Needed: an end cap that closes the back of a camera's tilting head, holds the two halves of its barrel together, and lets a motor's warmth out. Datum: the tilt axis crosses the optical axis at x = 0; x runs rearward.
- Barrel: 78.4 mm across up to a shoulder at x 34.6. Beyond it is a 75 mm spigot, 3.3 long, with a groove 0.65 deep close to the shoulder, and a notch 3.2 wide at the top. The spigot's end tapers at 31° to lead a snap on. Underneath, a notch in the barrel's edge at the shoulder, 6 wide, 1.2 long and 1.5 deep, lets a blade in.
- The cap goes on by hand, comes off with a blade from below, and mustn't turn.
- Motor and its plate inside: up to x 43.9 with the belt set, within 26 mm of the optical axis.
- The head tilts over a turntable 58.5 mm from the tilt axis; don't touch it.
- Air openings: at least 200 mm² in all, too narrow for a pencil.
- Seen from behind; indoors. Make 3,000 a year.

The cap is one ABS moulding that snaps on, since screws would show and the barrel's halves need a closed ring round them anyway.

Its band slips over the spigot with 0.1 mm to spare. Four short beads, each 14° long, reach 0.6 mm behind the spigot's edge. A full ring of bead would have to stretch the whole band; short ones let it bulge locally, on the barrel and when the part is stripped off the mould's core. Their 45° back faces let a blade push the cap off again. A 3 mm key at the top stops it from turning. Its outer step runs back to x 39.2, into the wall. If it ended at x 38.3, just past the spigot, a hole 0.7 mm high would run across the key behind it, up to x 39.0, and the core couldn't draw out of that.

The 2 mm floor has its inner face at x 45.6, 1.7 mm behind the motor's plate. The rounded edge stays within 56 mm of the tilt axis, so it passes the turntable with about 2.5 mm of air.

Four arc slots, 2.8 mm wide on a radius of 21.2 mm, open about 240 mm² at their narrow side. The mould's cavity forms them without slides.

The model, in FreeCAD:

```python
"""Rear cap."""

import math

import FreeCAD as App
import Part
from FreeCAD import Vector

BARREL_R = 39.2
BARREL_X = (-36.2, 34.6)
SPIGOT_R, SPIGOT_IN_R, SPIGOT_L, CAP_GAP = 37.5, 35.6, 3.3, 0.2  # the caps snap over these ends
BEAD, BEAD_ARC, BEADS = 0.65, 14, range(45, 360, 90)  # four short beads: the spigot's tapered end leads them on at 31 degrees, and their own backs let them off at 45
CAP_BAND_X, CAP_VIA, CAP_LIP, CAP_FLOOR = 39.8, (45, 33), (49.4, 26.3), (47.6, 24.7)
VENT_R, VENT_W, VENT_ARC = 21.2, 2.8, 57  # the rear cap's four slots


def round_corner(corner, radius, straight, other, circle=None):
    """Start, middle and end of a rounding, from the side towards straight to the side towards other, which may be an arc of a circle that surrounds the rounding."""
    along = (straight - corner).normalize()
    toward = (other - corner).normalize()
    inward = (toward - along * toward.dot(along)).normalize()
    if circle:
        offset = corner + inward * radius - circle.Center
        b = offset.dot(along)
        length = -b - math.sqrt(b ** 2 - offset.dot(offset) + (circle.Radius - radius) ** 2)
    else:
        length = radius / math.tan(along.getAngle(toward) / 2)
    start = corner + along * length
    centre = start + inward * radius
    if circle:
        end = circle.Center + (centre - circle.Center).normalize() * circle.Radius
    else:
        end = corner + toward * length
    middle = centre + (start + end - centre * 2).normalize() * radius
    return start, middle, end


def outline(*corners):
    """A closed face. A corner is (u, v), or (u, v, radius) if it is rounded; ("via", u, v) makes its side an arc."""
    points, radii, vias = [], [], []
    for corner in corners:
        if corner[0] == "via":
            vias[-1] = Vector(corner[1], corner[2], 0)
        else:
            points.append(Vector(corner[0], corner[1], 0))
            radii.append(corner[2] if len(corner) == 3 else 0)
            vias.append(None)

    count = len(points)
    bends = []
    for i, (point, radius) in enumerate(zip(points, radii)):
        before, after = points[i - 1], points[(i + 1) % count]
        if not radius:
            bends.append((point, None, point))
        elif vias[i - 1]:
            circle = Part.Circle(before, vias[i - 1], point)
            bends.append(round_corner(point, radius, after, vias[i - 1], circle)[::-1])
        elif vias[i]:
            circle = Part.Circle(point, vias[i], after)
            bends.append(round_corner(point, radius, before, vias[i], circle))
        else:
            bends.append(round_corner(point, radius, before, after))

    edges = []
    for i, (start, middle, end) in enumerate(bends):
        if middle:
            edges.append(Part.Arc(start, middle, end).toShape())
        following = bends[(i + 1) % count][0]
        if vias[i]:
            edges.append(Part.Arc(end, vias[i], following).toShape())
        else:
            edges.append(Part.LineSegment(end, following).toShape())
    return Part.Face(Part.Wire(edges))


def about_x(*corners, angle=360):
    """Revolves an outline of (x, radius) about the optical axis."""
    return outline(*corners).revolve(Vector(0, 0, 0), Vector(1, 0, 0), angle)


def block(x, y, z):
    return Part.makeBox(abs(x[1] - x[0]), abs(y[1] - y[0]), abs(z[1] - z[0]), Vector(min(x), min(y), min(z)))


def arc_slot(x, r, start, end, width):
    def polar(radius, angle):
        a = math.radians(angle)
        return Vector(x, radius * math.cos(a), radius * math.sin(a))

    def tip(angle, way):
        a = math.radians(angle)
        return polar(r, angle) + Vector(0, -math.sin(a), math.cos(a)) * (way * width / 2)

    middle, inner, outer = (start + end) / 2, r - width / 2, r + width / 2
    return Part.Wire([
        Part.Arc(polar(outer, start), polar(outer, middle), polar(outer, end)).toShape(),
        Part.Arc(polar(outer, end), tip(end, 1), polar(inner, end)).toShape(),
        Part.Arc(polar(inner, end), polar(inner, middle), polar(inner, start)).toShape(),
        Part.Arc(polar(inner, start), tip(start, -1), polar(outer, start)).toShape(),
    ])


KEY_W = 3  # a key in each cap enters a notch in the upper shell


def cap_mouth(x, way):
    """A cap's band as (x, radius), from its inner corner to the outer edge of its mouth."""
    return [(x + way * (SPIGOT_L + 0.05), SPIGOT_R), (x + way * CAP_GAP, SPIGOT_R + 0.1), (x + way * CAP_GAP, BARREL_R)]


def cap_beads(x, way):
    tip, root = SPIGOT_R + 0.05 - BEAD, SPIGOT_R + 0.15
    section = [(x + way * u, r) for u, r in ((CAP_GAP + 0.05, root), (0.55, tip), (1, tip), (1 + root - tip, root))]
    bead = about_x(*section, angle=BEAD_ARC)
    return [bead.rotated(Vector(0, 0, 0), Vector(1, 0, 0), middle - BEAD_ARC / 2) for middle in BEADS]


def cap_key(x, way):
    return [
        block((x + way * 2, x + way * 6.2), (-KEY_W / 2, KEY_W / 2), (SPIGOT_IN_R - 0.4, SPIGOT_R - 1)),
        block((x + way * 2, x + way * (SPIGOT_L + 1.3)), (-KEY_W / 2, KEY_W / 2), (SPIGOT_R - 1.2, SPIGOT_R + 0.3)),  # runs into the wall, so that the core can draw out
    ]


(lip_x, lip_r), (floor_x, floor_r) = CAP_LIP, CAP_FLOOR
cap = about_x(*cap_mouth(BARREL_X[1], 1), (CAP_BAND_X, BARREL_R - 0.15, 0.8), ("via", *CAP_VIA), (lip_x, lip_r, 0.6), (lip_x, floor_r + 0.5, 0.4), (floor_x, floor_r, 0.5), (floor_x, 0), (floor_x - 2, 0),
              (floor_x - 2, floor_r + 3.6, 1), ("via", CAP_VIA[0] - 1.7, CAP_VIA[1] - 1.3))
for middle in range(45, 360, 90):
    start, end = middle - VENT_ARC / 2, middle + VENT_ARC / 2
    wide = arc_slot(floor_x, VENT_R, start, end, VENT_W)
    narrow = arc_slot(floor_x - 2, VENT_R, start, end, VENT_W - 2 * 2 * math.tan(math.radians(3)))
    cap = cap.cut(Part.makeLoft([wide, narrow], True, True))
cap = cap.multiFuse(cap_beads(BARREL_X[1], 1) + cap_key(BARREL_X[1], 1)).removeSplitter()

result = cap
Part.show(result)
```
